- Lets a user tension and steer a treadmill's running belt, at one end of the idler's axle.
- It sits on the outer face of a side plate. Datum: the axle's normal position on that face, y to the rear.
- The axle stands out 12 mm. It is 12 in diameter with flats 10 apart, above and below, and must travel 6 forward and 8 back without turning.
- It has an M6 cross thread along y, 6.35 out from the plate. An M6 × 45 socket screw from the front pulls it forward with 420 N.
- The screw must not work its way out when the belt is slack.
- The plate has M4 threads at y -26 and 21, each 9 above and below the axle.
- Room: 30 outward, y -44 to 35, 25 up and down.
- Damp, with hair about. 60 a year.

The block takes the screw's thrust and guides the axle in one piece of 12.7 mm aluminium bar, 62 × 28 mm. It is milled in two set-ups; the screw's hole is drilled in a jig.

A slot 10.1 mm wide guides the flats with 0.05 mm on each side, so the axle can't turn, and runs far enough back for the full travel. The screw's head bears on the front face and its shank passes a 6.6 mm hole, 13 mm long. Behind that the slot widens to a window of 12 × 22 mm. A lock nut on the screw sits there and keeps it from backing out, and the height leaves room for a spanner.

The window leaves 3 mm of metal above and below. Even if all 420 N passed there, 420 / (2 × 3 × 12.7) is 5.5 MPa. Four M4 screws share the pull.

The model, in CadQuery:

```python
"""Take-up block. The origin is the datum on the plate's face; X runs to the rear, as y does in the text above, and Z points out from the plate."""

import cadquery as cq

BAR_T = 12.7
IDLER_Y = 44
BEARING_BORE = 12
AXLE_FLATS = 10
SLACK, STRETCH = 8, 6
BLOCK_FRONT, BLOCK_REAR, BLOCK_H, BLOCK_WINDOW = 10, 72, 28, (23, 35, 22)
BLOCK_SCREWS = [(y, s * 9) for y in (18, 65) for s in (-1, 1)]
SLOT_LEN, SLOT_Y = BEARING_BORE + SLACK + STRETCH, (SLACK - STRETCH) / 2
CLEARANCE = {2.5: 2.9, 3: 3.4, 4: 4.5, 5: 5.5, 6: 6.6}


def rectangle(x0, x1, y0, y1, corner):
    return (
        cq.Workplane("XY")
        .center((x0 + x1) / 2, (y0 + y1) / 2)
        .rect(x1 - x0, y1 - y0)
        .extrude(BAR_T)
        .edges("|Z")
        .fillet(corner)
    )


def block_outline():
    return rectangle(BLOCK_FRONT - IDLER_Y, BLOCK_REAR - IDLER_Y, -BLOCK_H / 2, BLOCK_H / 2, 2)


def block_slot():
    """It guides the axle's flats, and widens for the lock nut that keeps the take-up screw, and for its spanner."""
    front, rear, height = BLOCK_WINDOW
    half = AXLE_FLATS / 2 + 0.05
    window = rectangle(front - IDLER_Y, rear - IDLER_Y, -height / 2, height / 2, 2.7)
    return window.union(rectangle(front - IDLER_Y, SLOT_Y + SLOT_LEN / 2 + 1, -half, half, 2.7))


screw_holes = (
    cq.Workplane("XY")
    .pushPoints([(y - IDLER_Y, z) for y, z in BLOCK_SCREWS])
    .circle(CLEARANCE[4] / 2)
    .extrude(BAR_T)
)
take_up_hole = (
    cq.Workplane("YZ", origin=(BLOCK_FRONT - IDLER_Y, 0, BAR_T / 2))
    .circle(CLEARANCE[6] / 2)
    .extrude(BLOCK_WINDOW[0] - BLOCK_FRONT)
)

result = block_outline().cut(block_slot()).cut(screw_holes).cut(take_up_hole)
```
